In an oil-filled tap changer, a turning column connects each phase to one of seven taps, 30° apart. You are designing the tap's contact. Radii are from the column's axis.

Three rollers, 20 mm across and 8 mm thick, press outward with 80 to 100 N each and run at radius 140 mm. The outer two stand 10° either side of the middle one. In a step the middle roller leaves first; the leading one then reaches the next tap before the trailing one leaves; the middle one arrives last. Free rollers stand 1.5 mm further out. The column is also drawn out upward.

The insulating wall runs from 150 mm to an outside flat at 159 mm, with a 10.5 mm hole. Outside follow an M10 sealing nut (10.4 mm), a 4 mm cable lug and a nut (10 mm).

Current is 104 A, or 1.4 kA for 2 s; arcs occur at some 20 steps a day. 2520 a year.

The order of the rollers sets the track's width. If a roller touches over an angle a each side of centre, bridging needs 10 + a > 20 - a, so a > 5°. The middle roller is off before the leading one lands only if a < 20 - a, so a < 10°. A track about 21 mm wide, hollowed to 140 mm radius, gives 6.6°.

Beyond it the sides slope away clear of the rollers, so a free roller meets the track's edge, which pushes it back. Above and below the middle 12 mm, ramps 3.5 mm deep do the same when the column goes in or out.

The back is curved to 150 mm and bears on the wall at both sides of a relief, so the contact can't turn as its nut is tightened. The M10 stem ends at 186 mm, past the last nut, and carries 104/58 = 1.8 A/mm².

CuCr1Zr conducts well and, once aged, resists the rollers. At 2520 a year a hot-pressing die pays, so the head has 3° of draft. The stem is then turned and threaded, and all is silver-plated.

The part in OpenSCAD (millimetres):

```openscad
// Fixed contact.

$fn = 96;

VESSEL_D = 320;
VESSEL_BORE = 300;
TRACK_R = 140;
CONTACT_W = 32;
CONTACT_H = 36;
CONTACT_PARTING = 146;
CONTACT_BACK = 147.5;
CONTACT_NECK = 16;
CONTACT_SHOULDER = 149.7;
CONTACT_END = 186;
// above and below its track a contact falls away at 16 degrees, and cams the rollers back as the column goes in or out
TRACK_H = 12;
LEAD_IN = 3.5;
FORGE_DRAFT = 3;
CONTACT_BED = 21.5;

FINE = 720;  // facets of a full turn at the vessel's large radii

// The head's forged block, drafted both ways from its parting plane.
module contact_forging(reach = 10, radius = 3) {
    translate([CONTACT_PARTING, 0, 0])
        rotate([90, 0, 90])
            hull()
                for (x = [-1, 1], y = [-1, 1], side = [0, 1])
                    translate([x * (CONTACT_W / 2 - radius), y * (CONTACT_H / 2 - radius), 0])
                        mirror([0, 0, side])
                            cylinder(h = reach, r1 = radius, r2 = radius - reach * tan(FORGE_DRAFT));
}

// The head seen along the vessel's axis.
module contact_plan() {
    w = CONTACT_W / 2;
    bed = CONTACT_BED / 2;
    difference() {
        intersection() {
            polygon([
                [TRACK_R - 2, 8 - w], [TRACK_R + 8, -8 - w], [VESSEL_D / 2, -8 - w],
                [VESSEL_D / 2, w + 8], [TRACK_R + 8, w + 8], [TRACK_R - 2, w - 8]
            ]);
            circle(d = VESSEL_BORE, $fn = FINE);
        }
        // room for the neck's radius
        polygon([
            [CONTACT_BACK, -bed], [CONTACT_BACK + 3, -bed - 2],
            [CONTACT_BACK + 3, bed + 2], [CONTACT_BACK, bed]
        ]);
    }
}

// The space inside the track and its lead-ins, as a sector about the vessel's axis.
module track_space() {
    edge = TRACK_H / 2;
    beyond = CONTACT_H - TRACK_H / 2;
    rotate([0, 0, -15])
        rotate_extrude(angle = 30, $fn = FINE)
            polygon([
                [0, -beyond], [TRACK_R + 2 * LEAD_IN, -beyond], [TRACK_R, -edge],
                [TRACK_R, edge], [TRACK_R + 2 * LEAD_IN, beyond], [0, beyond]
            ]);
}

// About the vessel's axis: a track with a ramp at each of its four edges. Its back lies on the wall, which keeps it from turning.
module contact_head() {
    difference() {
        intersection() {
            contact_forging();
            linear_extrude(height = 2 * CONTACT_H, center = true)
                contact_plan();
        }
        track_space();
    }
}

// Its forged profile, from inside the head.
function contact_neck(end, radius = 2, steps = 24) =
    let (
        r = CONTACT_NECK / 2,
        cx = r - radius * tan(FORGE_DRAFT) + radius / cos(FORGE_DRAFT),
        cy = CONTACT_BACK + radius
    )
    concat(
        [[0, CONTACT_PARTING], [r + 2.5, CONTACT_PARTING], [r + 2.5, CONTACT_BACK]],
        [for (i = [0 : steps])
            let (a = 270 - i * (90 - FORGE_DRAFT) / steps)
            [cx + radius * cos(a), cy + radius * sin(a)]],
        [[r - (end - CONTACT_BACK) * tan(FORGE_DRAFT), end]]
    );

// M10: it goes through the vessel's wall and the sealing nut, against which a second nut draws the cable lug.
module contact_stem() {
    rotate([90, 0, 90])
        rotate_extrude()
            polygon(concat(
                contact_neck(CONTACT_SHOULDER),
                [[5, CONTACT_SHOULDER], [5, CONTACT_END - 1], [4, CONTACT_END], [0, CONTACT_END]]
            ));
}

union() {
    contact_head();
    contact_stem();
}
```
